- Needed: 12,000 a year, four to each spraying drone.
- Job: the soft contact between a landing skid and the ground, on soil, gravel or a truck bed.
- The skid is a 22 mm round aluminium tube, painted. Its axis runs level, 24 mm above the ground.
- From the foot's middle the tube is straight for 28 mm one way and 10 mm the other. It then bends upward at a radius of 48 mm.
- The foot goes on over the tube's end and must pass such bends. No holes may be made in the skid here.
- It must stay in place on landing, whichever way round it was fitted.
- Load: 350 N when the machine rests on two diagonal feet.
- Mud, sun, spray chemicals.

A round foot cannot be fitted the wrong way up, so the whole part is a ring, 48 mm outside to put its tread on the ground. It is pressed in EPDM, which stretches over the tube and lasts outdoors.

The middle 17 mm of the bore is 21 mm across, 1 mm under the tube, and that grip holds it without glue or screws. Toward the ends the bore opens to 23.2 mm. This helps it round the bends, and makes room where one end, 16.5 mm from the middle, lies 6.5 mm into the curve: the tube has risen by under 0.5 mm there.

Three ribs run round the 37 mm body at 11.5 mm pitch. They taper from 9 mm at the root to 3.2 mm at the tread, so they give on stones but do not fold over.

The model, in CadQuery:

```python
"""Foot."""

import cadquery as cq

SKID_D = 22
SOLE_Z = 24
FOOT_L = 33
FOOT_PITCH = 11.5

r, end = SKID_D / 2, FOOT_L / 2
ribs = [p for k in (-1, 0, 1) for p in ((18.5, k * FOOT_PITCH - 4.5), (SOLE_Z, k * FOOT_PITCH - 1.6), (SOLE_Z, k * FOOT_PITCH + 1.6), (18.5, k * FOOT_PITCH + 4.5))]
points = [(r - 0.5, 8 - end), (r + 0.6, -end), (r + 3, -end), *ribs, (r + 3, end), (r + 0.6, end), (r - 0.5, end - 8)]

profile = cq.Sketch().polygon([*points, points[0]]).vertices(">X").fillet(1).reset()

result = cq.Workplane("XZ").placeSketch(profile).revolve(360, (0, 0, 0), (0, 1, 0))
```
